The curved bell of a contrabass clarinet is 0.6 mm brass sheet with a brazed seam up the middle of its back. A brace foot has to stand on that seam.

Take the middle of the foot as the datum, with z up the bell:
- The foot's edge is 66 mm long and 3 mm wide, and lies along the seam.
- Seen from the side, the bell's back is a convex arc of 560 mm radius, with its crown at z = −37.
- Across, its radius grows from about 31 mm at z = −38 to 34 mm at z = 0 and 37 mm at z = +38.
- Up to 80 N may come through the foot when the instrument is lifted by its bell.

Wanted: a part between foot and bell that keeps the sheet from denting and the seam from opening. 20 a year.

The foot alone would press on 66 × 3 = 198 mm² of thin sheet, right on the seam. A 1 mm saddle, 76 mm long and 33.6 mm wide at the middle, spreads this over about 1,490 mm² and bridges the seam.

It is brass like the bell, cut from sheet, pressed over a former, soldered on and silver-plated with it. It follows the 560 mm arc lengthwise, which bows it by 1.3 mm.

Across, it has a single radius of 35 mm, though the bell's radius changes. The outline makes that work: it narrows to 4 mm at both ends, where the mismatch would be greatest. At the wide middle the gap at the edges is only about 0.15 mm, which solder fills.

The model, in FreeCAD:

```python
"""Bell flange. Spreads the foot's load over the thin wall, and bridges its seam"""

from math import asin, degrees

import FreeCAD as App
import Part
from FreeCAD import Vector

BACK_X, BACK_Z, BACK_R = 99, 575, 560  # the bell's back is one arc
LOWER_HOOP = 612
FLANGE_L = 76
FLANGE_T = 1
BELL_FLANGE_R = 35


def flange_outline(r):
    wide, long = 0.48 * r, FLANGE_L / 2
    return [(2, long), (-2, long), (-wide, 2), (-wide, -2), (-2, -long), (2, -long), (wide, -2), (wide, 2)]


def bell_saddle(r, t):
    """A stretch of the bell's back; z = 0 is the middle of the foot, x = 0 the axis of the clarinet's body, 100 mm from the bell's back."""
    sweep = 12
    origin, y_axis = Vector(0, 0, 0), Vector(0, 1, 0)
    center = Vector(BELL_FLANGE_R - BACK_R, 0, 0)
    circles = [Part.Wire(Part.Circle(center, Vector(0, 0, 1), radius).toShape()) for radius in (r + t, r)]
    ring = Part.makeFace(circles, "Part::FaceMakerBullseye")
    saddle = ring.revolve(origin, y_axis, sweep)
    saddle.rotate(origin, y_axis, degrees(asin((LOWER_HOOP - BACK_Z) / BACK_R)) - sweep / 2)
    saddle.translate(Vector(BACK_X + BACK_R, 0, BACK_Z - LOWER_HOOP))
    return saddle


points = [Vector(0, y, z) for y, z in flange_outline(BELL_FLANGE_R)]
outline = Part.Face(Part.makePolygon(points + points[:1])).extrude(Vector(BACK_X + BELL_FLANGE_R, 0, 0))
flange = bell_saddle(BELL_FLANGE_R, FLANGE_T).common(outline)

result = flange
Part.show(result)
```
